On a motor shaft that turns at 3,000 rpm, a slipping brake's friction stack needs something to rest on. The shaft is 17.01 mm across; the inner ring of its ball bearing, 19.9 mm outside, ends at z = 0, and the stack's lowest washer, 17.1 × 25 mm, lies at z = 3.7. A fixed plate with a 22 mm hole surrounds the shaft up to z = 1.5. The stack presses down with 190 N and drags round with 0.3 N m, and 3,000 pieces are used a year.

The force has to pass from a wide washer to a narrow bearing ring through a hole in a fixed plate. That gives a flanged sleeve, turned in one piece from free-cutting steel 11SMnPb30.

The sleeve is 19.5 mm outside. It bears only on the inner ring and clears the plate's hole by 1.25 mm. At 2.5 mm long it holds the flange 1 mm above the plate. The flange is 25 mm across, as wide as the washer, and 1.2 mm thick; 190 N on its overhang bends it with about 18 MPa.

The bore is 17.05 mm, which leaves 0.04 mm on the diameter for adhesive. Against 0.3 N m the bond sees only about 0.2 MPa, and the bearing takes the axial force. Chamfers of 0.3 mm at both ends of the bore lead it onto the shaft.

The model, in FreeCAD:

```python
"""Large retainer. Bonded on the shaft; it carries the brake's friction stack onto the rear bearing's inner ring.

Drawn upside down: z = 0 is the flange's face under the washer, and z runs toward the bearing, whose inner ring is at z = 3.7.
"""

import FreeCAD as App
import Part
from FreeCAD import Vector

SLIP = 0.04  # on the diameter of spigots and bonded seats
JOURNAL_OVER = 0.01
RETAINER_SLEEVE, RETAINER_FLANGE, RETAINER_RIM = 2.5, 1.2, 4

shaft_d = 17
shaft_r = shaft_d / 2
journal_r = shaft_r + JOURNAL_OVER / 2
rotor_seat_r = shaft_r + 1.25

top, bore_r = RETAINER_FLANGE + RETAINER_SLEEVE, journal_r + SLIP / 2

flange = Part.makeCylinder(shaft_r + RETAINER_RIM, RETAINER_FLANGE)
sleeve = Part.makeCylinder(rotor_seat_r, top)
bore = Part.makeCylinder(bore_r, top + 2, Vector(0, 0, -1))
retainer = flange.fuse(sleeve).cut(bore).removeSplitter()

bore_edges = [e for e in retainer.Edges
              if isinstance(e.Curve, Part.Circle) and abs(e.Curve.Radius - bore_r) < 1e-3]
retainer = retainer.makeChamfer(0.3, bore_edges)

result = retainer
Part.show(result)
```
